Design the rear half of the robot's head, including the neck it turns on. The head swings 93° about a fixed 3 mm steel rod and folds away through an opening 36.4 mm wide. Take the rod as zero, with the head up.

The front half meets yours 17 mm ahead. At that seam the helmet is a 15 mm radius about a centre 23.2 mm up. The jaw is 28.8 mm wide and starts 5.6 mm up. Two 4 mm horns start 10.2 mm off centre and reach 38.6 mm up. The front half has a 2.1 mm screw hole on the centre line, 23 mm up, and 1.6 mm holes at ±11.4 mm, 16 mm up.

A 3 mm push rod, 5 mm behind and 11 mm below the pivot, raises the head by pressing on your part from behind. The hatch's knuckles start at ±14.2 mm on the pivot rod. The head weighs about 20 g, centred 29 mm from the pivot. 50,000 a year.

Holding the head takes 0.2 N × 29 / 11, about 0.5 N on the tail, so shape matters more than strength here. ABS with 1.8 mm walls suits it. The shell continues helmet, jaw and horns from the seam and is hollow towards it.

The neck is two arms, each 2.8 mm thick, that run down the back, past the pivot and on to a tail. The tail's rear face touches the push rod. Sleeves of 5.4 mm carry the 3.2 mm bore out to ±13.9 mm. The wide bearing keeps the head from rocking sideways and leaves 0.3 mm to the hatch's knuckles. A slide on each side of the mould forms the sleeves.

Two 1.5 mm pegs line up the jaw. One screw, sunk in a 5.8 mm well at the back of the helmet, closes the head.

The model, in build123d:

```python
"""Head back. x is the robot's left, y points to the rear, z up; the pivot rod, the brief's zero, lies at y = 79, z = 287."""

from math import copysign, radians, tan
from build123d import *

WALL, RIB = 1.8, 1.5
DRAFT = 1
PIN_DRAFT = 0.6
PLAY = 0.3  # between mouldings that move
CLEAR = 2.9
WELL = 5.8
PIN = 3
PIN_RUNS = 3.2
LEAD_IN = 0.2
ARC = -1  # in place of a corner's radius: the outline runs through this point on an arc
COWL = (79, 287)  # (y, z) of the cowl rod, on which head and hatch turn
NECK_Y, HELMET_Z, HELMET_R, CHIN_Z, HEAD_SCREW_Z = 62, 310.2, 15, 292.6, 310
HORN_X, JAW_PEG = (10.2, 14.2), (11.4, 303)
PUSH_ROD = (COWL[0] + 5, COWL[1] - 11)
SLEEVE_D, KNUCKLE_X = 5.4, 14.2  # head and hatch turn on the cowl rod
CUT = Mode.SUBTRACT


def plane(axis, level):
    return {"x": Plane.YZ.offset(level), "y": Plane.XZ.offset(-level), "z": Plane.XY.offset(level)}[axis]


def rect(u0, u1, v0, v1, r=0):
    return [(u0, v0, r), (u1, v0, r), (u1, v1, r), (u0, v1, r)]


def flipped(outline):
    return [(-u, *rest) for u, *rest in outline[::-1]]


def whole(half):
    """A symmetric outline from its left half."""
    return half + flipped([corner for corner in half if corner[0]])


def sketch(axis, level, outline, inset=0):
    """The outline, drawn in by inset, with its corners rounded."""
    spots, radii = [Vector(*corner[:2]) for corner in outline], [(*corner, 0)[2] for corner in outline]
    sense = copysign(1, sum(a.cross(b).Z for a, b in zip(spots, spots[1:] + spots[:1])))
    corners, rounds = [], []
    for k, spot in enumerate(spots):
        into, out = (spot - spots[k - 1]).normalized(), (spots[(k + 1) % len(spots)] - spot).normalized()
        inward = Vector(0, 0, sense).cross(into + out) / ((into + out).length if radii[k] == ARC else 1 + into.dot(out))
        corners.append(spot + inward * inset)
        rounds.append(radii[k] - inset * copysign(1, sense * into.cross(out).Z) if radii[k] > 0 else 0)
    with BuildSketch(plane(axis, level)) as drawn:
        with BuildLine():
            for k, corner in enumerate(corners):
                if radii[k] == ARC:
                    ThreePointArc(corners[k - 1], corner, corners[(k + 1) % len(corners)])
                elif radii[k - 1] != ARC:
                    Line(corners[k - 1], corner)
        make_face()
        for corner, radius in zip(corners, rounds):
            if radius > 0.25:
                fillet(drawn.vertices().sort_by_distance(corner)[0], radius)
    return drawn.sketch


def drafted(face, axis, start, end, angle):
    """The face extruded from start to end, narrowing by the draft angle on its way."""
    way = Vector(*[copysign(axis == name, end - start) for name in "xyz"])
    solid = Solid.extrude(face.face(), way * abs(end - start))
    if not angle:
        return solid
    sides = [side for side in solid.faces() if abs(side.normal_at().dot(way)) < 0.5]
    return solid.draft(sides, Plane(face.face().center(), z_dir=way), angle)


def prism(axis, outline, start, end, inset=0, angle=DRAFT):
    return drafted(sketch(axis, start, outline, inset), axis, start, end, angle)


def cone(axis, spot, d, start, end, angle=PIN_DRAFT):
    base = plane(axis, start)
    way = Vector(*[copysign(axis == name, end - start) for name in "xyz"])
    foot, length = Plane(base.from_local_coords(spot), z_dir=way), abs(end - start)
    if not angle:
        return Solid.make_cylinder(d / 2, length, foot)
    return Solid.make_cone(d / 2, d / 2 - length * tan(radians(angle)), length, foot)


def bosses(axis, spots, d, start, end, angle=PIN_DRAFT, mode=Mode.ADD):
    add([cone(axis, spot, d, start, end, angle) for spot in spots], mode=mode)


def holes(axis, spots, d, start, end, angle=0):
    bosses(axis, spots, d, start, end, angle, CUT)


def core_pin(axis, spot, d, face, floor, back):
    """A bore from face to floor with its lead-in, and the way out for the pin that forms it."""
    wide = d + 2 * LEAD_IN
    return cone(axis, spot, d, face, floor, 0) + cone(axis, spot, wide, face, face + copysign(LEAD_IN, floor - face), 45) + cone(axis, spot, wide, face, back, 0)


def both(spots):
    """The spots on the left side and their twins on the right."""
    return [(side * u, v) for u, v in spots for side in (1, -1)]


def slab(axis, outline, start, end, inset=0):
    """A straight prism: a profile that trims a drafted one, or a detail too low to need draft."""
    return prism(axis, outline, start, end, inset, 0)


def twins(*solids):
    return [one for solid in solids for one in (solid, solid.mirror(Plane.YZ))]


def wedge(tip, w=0):
    """All that lies behind the face's two slanted planes."""
    return slab("z", whole([(0, tip), (10, tip + 4.5), (18.5, 58), (18.5, 70), (10, 77.5), (0, 77.5)]), 285, 330, w)


def skull(way, w):
    """Helmet and jaw on one side of the head's seam: the outside, or with w the room."""
    jaw = whole([(0, CHIN_Z), (10.5, CHIN_Z), (14.4, 297), (14.4, HELMET_Z), (0, HELMET_Z)])
    deep, r = way * (HELMET_R + 0.4 - w), HELMET_R - w
    dome = revolve(sketch("z", HELMET_Z, [(0, NECK_Y), (r, NECK_Y), (r - 0.6, NECK_Y + deep, r - 3), (0, NECK_Y + deep)]), Axis((0, 0, HELMET_Z), (0, 1, 0)), mode=Mode.PRIVATE)
    return [dome & wedge(46.2, w), prism("y", jaw, NECK_Y, NECK_Y + way * 20, w, 2) & wedge(46.6, w)]


def horns(way):
    outline = [(NECK_Y, 311), (NECK_Y + way * 11.8, 311), (NECK_Y + way * 9, 320, ARC), (NECK_Y, 325.6)]
    return twins(prism("y", rect(*HORN_X, 311.5, 328), NECK_Y, NECK_Y + way * 15) & slab("x", outline, 0, 20))


def ear_grooves(way):
    return twins(*[prism("y", rect(15.7, 17, z, z + 0.9), NECK_Y - way, NECK_Y + way * 9, angle=-DRAFT) for z in (302.4, 304.7)])


def neck_bore():
    return core_pin("x", COWL, PIN_RUNS, KNUCKLE_X - PLAY, -KNUCKLE_X, 50)


y, z = COWL
tail = PUSH_ROD[0] - PIN / 2
neck = [(NECK_Y, CHIN_Z + 1), (NECK_Y, CHIN_Z - 0.1), (y - 7, CHIN_Z - 1.5), (y - 3.4, z - 1), (tail - 4, PUSH_ROD[1] - 3.2), (tail, PUSH_ROD[1] - 3), (tail, PUSH_ROD[1] + 1.5),
        (tail - 0.6, PUSH_ROD[1] + 3), (y + 3.2, z + 2), (y - 2, 298)]
with BuildPart() as back:
    add(skull(1, 0) + horns(1))
    add(twins(prism("y", rect(13, 16.4, 301, 307, 1), NECK_Y, 69, angle=3), prism("y", rect(4, 6.8, 270, 300), NECK_Y, 85, angle=PIN_DRAFT) & slab("x", neck, 0, 10)))
    add(ear_grooves(1) + skull(1, WALL), mode=CUT)
    add(cone("y", (0, HEAD_SCREW_Z), WELL + 2 * RIB, NECK_Y, 76, -PIN_DRAFT))
    holes("y", [(0, HEAD_SCREW_Z)], WELL, NECK_Y + WALL, 80, -PIN_DRAFT)
    holes("y", [(0, HEAD_SCREW_Z)], CLEAR, NECK_Y, NECK_Y + WALL)
    add([cone("y", spot, 4, NECK_Y, 78, -PIN_DRAFT) & wedge(46.6, 0.6) for spot in both([JAW_PEG])])
    bosses("y", both([JAW_PEG]), 1.5, NECK_Y, NECK_Y - 2.4, 0)
    add(twins(cone("x", COWL, SLEEVE_D, 6, KNUCKLE_X - PLAY, 0)))
    add(neck_bore(), mode=CUT)

result = back.part
```
